This part carries a propeller motor and swings it through 90 degrees. Datum: the motor's face, on its shaft axis.

Motor: a 54 mm spigot 3 high, and four M6 threads on an 86 circle, 22 degrees from level. Its shaft end, with a 32 mm nut and a magnet, stands out 11.5. A 36 x 24 sensor board, 1.6 thick on a 1 mm pad and held by two M3 screws 27 apart, faces the magnet at 2.1 mm. Its 3 mm lead leaves 17 above the axis, through a soft 9 mm seal pressed into an 8 mm hole.

Hinge: a 12 mm pin, 20 ahead and 40 below, in two 12 x 28 x 8 bearings between plates 66 apart. The plates end in a 15 mm radius round the pin.

Actuator: its fixed pin is 300 ahead and 10 above. Its eye is 12 wide with an 8 mm bore, 230 away when shut (cruise) and 330 when open. Peak push 2.4 kN.

Thrust 850 N, torque 62 N m. Outdoors, 48 a year.

Motor face, hinge and lever must keep their places under load, so I make them one piece, milled from a 7075 block in four set-ups.

The actuator's lengths put the lever's pin 50 mm ahead of the hinge and 50 above it. It then moves exactly 100 mm in a quarter turn, with a lever of 50 mm at both ends and more between. The eye sits in a 12.4 mm slot.

The body is 64 mm wide, which leaves 1 mm for a shim at each plate. The bearings are pressed in from the sides, 56 mm apart between centres, so the motor's torque loads each with 62 / 0.056 = 1.1 kN.

Two ears, 7 mm thick, reach the motor's screws and clear the plates' rounded ends. A stepped bore takes the spigot, nut and sensor. Side pockets and a window remove metal between hinge and lever, and leave a core 36 mm wide.

The part in OpenSCAD (millimetres):

```openscad
// Motor mount, as it stands in cruise: x across, y up and z aft toward the propeller, from the motor's face on its shaft axis.

$fn = 96;
eps = 0.01;

HINGE_AHEAD = 20;
HINGE_BELOW = 40;
LEVER = 50;
EYE_WIDTH = 12;
MOUNT_HALF = 32;
MOUNT_BACK = 46;
MOUNT_HEIGHT = 84;
MOUNT_DOME = 42;
MOUNT_RIM = 3;
LEVER_HALF = 18;
EAR = [98, 48, 7];
MOTOR_BOLT_CIRCLE = 86;
MOTOR_BOLT_ANGLE = 22;
SLOT_FLOOR = 57;
MOUNT_WINDOW = [44, 26];
SENSOR_BORE = 44;
SENSOR_DEPTH = 16.2;
SPIGOT_D = 54;
SPIGOT = 3;
SENSOR_SCREWS = 27;
SENSOR_LEAD = 17;
HINGE_BEARING = [12, 17.1, 28, 8];
HINGE_SEAT = HINGE_BEARING[2] - 0.02; // N7: the outer rings are pressed in
M6_CLEARANCE = 6.6;

HINGE = [-HINGE_BELOW, -HINGE_AHEAD]; // y and z on the motor
LEVER_PIN = HINGE + [LEVER, -LEVER];
SLOT_HALF = EYE_WIDTH / 2 + 0.2;
WINDOW_AT = [14, -36];

function arc(centre, radius, from, to, steps = 48) =
    [for (i = [0:steps])
        let (a = from + (to - from) * i / steps)
        centre + radius * [cos(a), sin(a)]];

// Extrudes a (y, z) profile between two x positions.
module along_x(from, to) {
    translate([from, 0, 0])
        rotate([90, 0, 90])
            linear_extrude(to - from)
                children();
}

// A round hole down from the motor face.
module bore(diameter, depth) {
    translate([0, 0, -depth])
        cylinder(d = diameter, h = depth + eps);
}

// (y, z): a boss round the hinge, a slope up to the lever, and a dome back to the motor face.
module mount_profile() {
    nose = 14;
    slope = (MOUNT_HEIGHT - HINGE_AHEAD * (1 + cos(45)) - nose * (1 - cos(45))) / sin(45);
    nose_y = HINGE[0] - HINGE_AHEAD * sin(45) + slope * cos(45) + nose * sin(45);
    polygon(concat(
        arc(HINGE, HINGE_AHEAD, 90, 225),
        arc([nose_y, nose - MOUNT_HEIGHT], nose, 225, 270),
        arc([MOUNT_BACK - MOUNT_DOME, MOUNT_DOME - MOUNT_HEIGHT], MOUNT_DOME, 270, 360),
        [[MOUNT_BACK, 0]]
    ));
}

// The pocket in each side, inside the dome's rim.
module mount_pocket() {
    left = -19;
    floor_z = -19;
    back = MOUNT_BACK - MOUNT_RIM;
    top = MOUNT_RIM - MOUNT_HEIGHT;
    radius = MOUNT_DOME - MOUNT_RIM;
    offset(r = 7) offset(delta = -7)
        polygon(concat(
            [[left, floor_z], [left, top + 15], [left + 15, top]],
            arc([back - radius, top + radius], radius, 270, 360),
            [[back, floor_z]]
        ));
}

module mount_window() {
    translate(WINDOW_AT)
        offset(r = 8)
            square(MOUNT_WINDOW - [16, 16], center = true);
}

module hinge_seat() {
    seat = HINGE_SEAT;
    width = HINGE_BEARING[3];
    along_x(MOUNT_HALF - width, MOUNT_HALF + eps)
        translate(HINGE) circle(d = seat);
    translate([MOUNT_HALF - 0.4, HINGE[0], HINGE[1]])
        rotate([0, 90, 0])
            cylinder(r1 = seat / 2, r2 = seat / 2 + 0.4 + eps, h = 0.4 + eps);
}

difference() {
    union() {
        along_x(-MOUNT_HALF, MOUNT_HALF) mount_profile();
        translate([-EAR[0] / 2, -EAR[1] / 2, -EAR[2]]) cube(EAR);
    }

    for (side = [0, 1]) mirror([side, 0, 0]) {
        along_x(LEVER_HALF, MOUNT_HALF + eps) mount_pocket();
        hinge_seat();
    }
    along_x(-LEVER_HALF - eps, LEVER_HALF + eps) mount_window();
    along_x(-MOUNT_HALF - eps, MOUNT_HALF + eps)
        translate(HINGE) circle(12);

    translate([-SLOT_HALF, -100, -SLOT_FLOOR - 50])
        cube([2 * SLOT_HALF, 200, 50]);

    along_x(0, LEVER_HALF + eps)
        translate(LEVER_PIN) circle(4); // shoulder screw ISO 7379 8 x 25
    along_x(-LEVER_HALF - eps, eps)
        translate(LEVER_PIN) circle(3);

    bore(SPIGOT_D, SPIGOT + 0.3);
    bore(SENSOR_BORE, SENSOR_DEPTH);
    for (i = [-1, 1], j = [-1, 1])
        translate(MOTOR_BOLT_CIRCLE / 2 * [i * cos(MOTOR_BOLT_ANGLE), j * sin(MOTOR_BOLT_ANGLE), 0])
            bore(M6_CLEARANCE, EAR[2] + eps);
    for (i = [-1, 1])
        translate([i * SENSOR_SCREWS / 2, 0, 0])
            bore(3, -WINDOW_AT[1]);
    translate([0, SENSOR_LEAD, 0])
        bore(8, -WINDOW_AT[1]);
}
```
